This plate carries a robot head's neck, indoors; 50 a year. Datum is the neck's axis, x sideways and y to the rear. From below, two upright cheeks hold it by M4 screws at x ±46, y -18 and 30. On top stand two posts, each with two M4 screws at x ±27, y ±7 and a 3 mm dowel at x ±27, y 0. A standard servo, 40.4 x 20 mm with holes at 49.5 x 10, turns a shaft on the axis; its case reaches forward. Two push rods pass at x ±21.5, about y -24.5, and swing fore and aft. A cable bush needs an 18 mm hole at y 28, and air must pass. A soft sleeve is clamped to the rim by six M3 screws at (0, -54.5), (±69, -12), (±62, 40) and (0, 64.5). With the neck jammed, each post pulls up with 140 N, 26 mm ahead of its middle.

Every neighbour meets this part on a flat face, so it can be a plain plate: 5 mm aluminium 5052-H32, laser cut, tapped and anodised. The dowel holes are reamed last, for anodising would narrow them by about 0.01 mm.

The outline, 152 x 130 mm with 35 mm corner radii, goes round the outermost sleeve screws and gives the soft sleeve no sharp corner. Jammed, a post's front screw pulls with 140 / 2 + 140 × 26 / 14 = 330 N, 19 mm sideways from the cheek. On a strip only 25 mm wide, 330 × 19 × 6 / (25 × 5²) is 60 MPa, a third of the yield stress.

The servo drops into a window with 0.5 mm of play. The dowel holes are reamed to 2.99 mm for a press fit, because the two posts' bearings must line up and screws in 4.5 mm holes can't ensure that. Slots of 20 x 13 mm let the rods swing. Two 14 mm holes beside the bush pass the air.

The model, in CadQuery:

```python
"""Neck plate."""

import cadquery as cq

BUSH_D = 18
STANDARD = dict(length=40.4, width=20, pitch=(49.5, 10), near=10.1)
NECK_PLATE_T = 5
NECK_PLATE = [(0, -65), (76, -24), (76, 36), (36, 70)]
HEM_SCREWS = [(0, -54.5), (69, -12), (62, 40), (0, 64.5)]
CHEEK_X = 42
CHEEK_T = 8
CHEEK_SCREWS = (-18, 30)
CHEEK_HOLES = [(side * (CHEEK_X + CHEEK_T / 2), y) for side in (1, -1) for y in CHEEK_SCREWS]
BEARING_GRIP = 0.01  # interference of a pressed dowel
POST_X = 23
POST_T = 8
POST_SCREW = 7
POST_DOWEL = (3, 10)
CRADLE_HALF = 17
LEG_T = 7
BALL_W = 9
ROD_X, ROD_Y = CRADLE_HALF + BALL_W / 2, -POST_X - LEG_T / 2
HARNESS_HOLE, AIR_HOLE = (0, 28), (20, 24.5, 14)  # x, y and diameter: the head's fan draws its air up the neck
SIDES = (1, -1)  # the robot's left and right


def corners(at, pitch):
    return [(at[0] + i * pitch[0] / 2, at[1] + j * pitch[1] / 2) for i in SIDES for j in SIDES]


def both(points):
    """Points (x, ...) on the left and on the right."""
    return [(side * p[0], *p[1:]) for side in SIDES for p in points]


def symmetric(points):
    """The whole outline of its left half."""
    return list(points) + [(-x, y) for x, y in points[::-1] if x]


WINDOW = (0.5, 0.5, 1.6)

POST_HOLES, DOWEL_HOLES = corners((0, 0), (2 * POST_X + POST_T, 2 * POST_SCREW)), both([(POST_X + POST_T / 2, 0)])
DOWEL_SEAT = POST_DOWEL[0] - BEARING_GRIP
HEM_HOLES = symmetric(HEM_SCREWS)

# the yaw servo lies along y
longer, wider, corner = WINDOW
along, across = STANDARD["pitch"]
servo_middle = (0, STANDARD["near"] - STANDARD["length"] / 2)
EAR_HOLES = corners(servo_middle, (across, along))

points = symmetric(NECK_PLATE)
outline = cq.Sketch().polygon(points + points[:1]).vertices().fillet(35)
window = (
    cq.Sketch()
    .push([servo_middle])
    .rect(STANDARD["width"] + wider, STANDARD["length"] + longer)
    .reset()
    .vertices()
    .fillet(corner)
)

plate = (
    cq.Workplane("XY")
    .placeSketch(outline)
    .extrude(NECK_PLATE_T)
    .faces(">Z")
    .workplane(origin=(0, 0, 0))
    .placeSketch(window)
    .cutBlind(-NECK_PLATE_T)
    .pushPoints(both([(ROD_X, ROD_Y + 2)]))
    .slot2D(20, 13, 90)
    .cutBlind(-NECK_PLATE_T)
)
for d, places in (
    (4, EAR_HOLES),
    (4.5, POST_HOLES + CHEEK_HOLES),
    (3, HEM_HOLES),
    (DOWEL_SEAT, DOWEL_HOLES),
    (BUSH_D, [HARNESS_HOLE]),
    (AIR_HOLE[2], both([AIR_HOLE[:2]])),
):
    plate = plate.pushPoints(places).hole(d)

result = plate
```
